Needed: a seal round a motor's power lead where it enters a plastic outlet block, 30,000 a year.

- Datum: the block's front face x = 0, x inward; z = 0 is the block's rim, which presses on a flat gasket.
- Lead: 7 mm sheath along x, its centre at z = 5. A metal stop further in takes the pull, so the bush need not.
- The block is lowered over lead and bush, so its openings are arches, open toward the gasket.
- Front wall: 2 mm thick, arch 9.0 mm wide.
- Pocket behind it: x = 2 to 4.9, arch 11.2 mm wide. A rib with a smaller arch closes it.
- The bush must also complete the gasket's seal where the wall is cut away.
- IP65, oil, a frame that reaches 105 °C.

The bush has to seal in two directions: round the lead, and down onto the gasket. It is therefore an arch with a flat foot at z = 0, level with the rim, so it presses the gasket just as the wall does. Nitrile resists the oil, but it must be a peroxide-cured grade for 125 °C: the common sulphur-cured kind is good for about 100 °C and would harden on this frame. The shape is compression-moulded along the lead.

The bore is 6.5 mm, 0.5 mm under the sheath. The outside is 9.4 mm in the wall and 11.6 mm in the pocket, each 0.4 mm over its seat. In the wall the rubber goes from 1.45 to 1.0 mm, a squeeze of 31%. The thicker flange goes from 2.55 to 2.1 mm, 18%.

The flange fills the pocket from x = 2 to 4.9, so the bush cannot creep along the lead in either direction. The nose stops 0.3 mm inside the front face. Under the lead, 1.75 mm of rubber is squeezed into 1.5 mm above the gasket.

CAD program (CadQuery, mm):

```python
"""Power bush. Its flange lies between the outlet's front wall and the saddle rib; its flat side presses the gasket as the outlet's rim does."""

import cadquery as cq

OUTLET_LONG = 34
OUTLET_WALL = 2
POWER_LEAD_Z = 5
POWER_BUSH_W = 9.4
BUSH_FLANGE_W = 11.6
SADDLE_RIB_X = 4.9
POWER_LEAD_D = 7
LEAD_GRIP = 0.5  # the bore is so much narrower than the lead


def arch(wide, start, end):
    """A length of the bush's outside: round over the lead, with a flat foot at z = 0."""
    return (
        cq.Workplane("YZ")
        .workplane(offset=start)
        .moveTo(wide / 2, POWER_LEAD_Z)
        .threePointArc((0, POWER_LEAD_Z + wide / 2), (-wide / 2, POWER_LEAD_Z))
        .lineTo(-wide / 2 - 0.1, 0)
        .lineTo(wide / 2 + 0.1, 0)
        .close()
        .extrude(end - start)
    )


bore = (
    cq.Workplane("YZ")
    .center(0, POWER_LEAD_Z)
    .circle((POWER_LEAD_D - LEAD_GRIP) / 2)
    .extrude(OUTLET_LONG)
)

result = (
    arch(POWER_BUSH_W, 0.3, SADDLE_RIB_X)
    .union(arch(BUSH_FLANGE_W, OUTLET_WALL, SADDLE_RIB_X))
    .cut(bore)
)
```
